A plastic hand guard on a pitching machine needs an arm to carry it from the release handle, a 20 mm square steel tube.

Datum: the point on the handle's axis where the guard's crown line leaves it, at 60 degrees. Distances run along that line. The guard is 182 mm long. Inside, it has a flat seat 18 mm wide, 3.2 mm below the crown line and parallel to it, with 6.6 mm holes at 87 and 130 mm. M6 screws with 12 mm round heads come from below, and their nuts sit on top of the guard. No screw head may stand out on the underside, where the throwing arm works.

Someone may pull on the guard's outer end with 50 N. Outdoors, 4,000 a year.

Pulling the guard's end gives 50 x 0.18 = 9 N·m at the weld. A 20 mm square tube with 1.5 mm walls sees only 16 MPa from that. The section is chosen for its flat face against the seat and for a joint as wide as the handle. It is S355 steel.

The near end is cut at an angle, so that it lies flat on the handle's side with the bar at 60 degrees. The bar ends at 150 mm, beyond the second screw but inside the guard.

Each screw passes a 6.6 mm hole in the upper wall. Below it, a 13 mm hole in the lower wall lets the 12 mm head into the tube, where it bears on the inside of the upper wall. Nothing stands out underneath, and the screws clamp one wall without crushing the tube.

The bar is sawn, jig-drilled, welded and powder-coated.

The part in FreeCAD (millimetres):

```python
"""Shield bar. x runs from the datum along the guard's crown line; z = 0 is the bar's axis, 13.2 mm below that line."""

from math import cos, radians, sin, tan

import FreeCAD as App
import Part
from FreeCAD import Vector

WALL = 1.5
M6_HOLE = 6.6
BAR = 20
BAR_R = 3
SHIELD_ANGLE = 60
SHIELD_BAR_L = 150
SHIELD_HOLES = (87, 130)
SHIELD_SEAT = 3.2
BAR_DROP = SHIELD_SEAT + BAR / 2
BAR_START = (BAR / 2 - BAR_DROP * cos(radians(SHIELD_ANGLE))) / sin(radians(SHIELD_ANGLE))
ACCESS_HOLE = 13


def rounded_bar(side, corner, start, end):
    bar = Part.makeBox(end - start, side, side, Vector(start, -side / 2, -side / 2))
    long_edges = [e for e in bar.Edges if abs(e.tangentAt(e.FirstParameter).x) > 0.9]
    return bar.makeFillet(corner, long_edges)


def square_tube(side, corner, start, end):
    outside = rounded_bar(side, corner, start, end)
    inside = rounded_bar(side - 2 * WALL, corner - WALL, start, end)
    return outside.cut(inside)


screw_holes = [
    Part.makeCylinder(M6_HOLE / 2, 2 * BAR, Vector(x, 0, -BAR)) for x in SHIELD_HOLES
]
# the access holes pass through the lower wall only
access_holes = [
    Part.makeCylinder(ACCESS_HOLE / 2, 2 * WALL, Vector(x, 0, -BAR / 2)) for x in SHIELD_HOLES
]

# everything behind the sloping end face
run = BAR / tan(radians(SHIELD_ANGLE))
end_profile = Part.makePolygon([
    Vector(-2 * BAR, -BAR, -BAR),
    Vector(BAR_START - run, -BAR, -BAR),
    Vector(BAR_START + run, -BAR, BAR),
    Vector(-2 * BAR, -BAR, BAR),
    Vector(-2 * BAR, -BAR, -BAR),
])
end_cut = Part.Face(end_profile).extrude(Vector(0, 2 * BAR, 0))

result = square_tube(BAR, BAR_R, -BAR, SHIELD_BAR_L)
for tool in screw_holes + access_holes + [end_cut]:
    result = result.cut(tool)
result = result.removeSplitter()

Part.show(result)
```
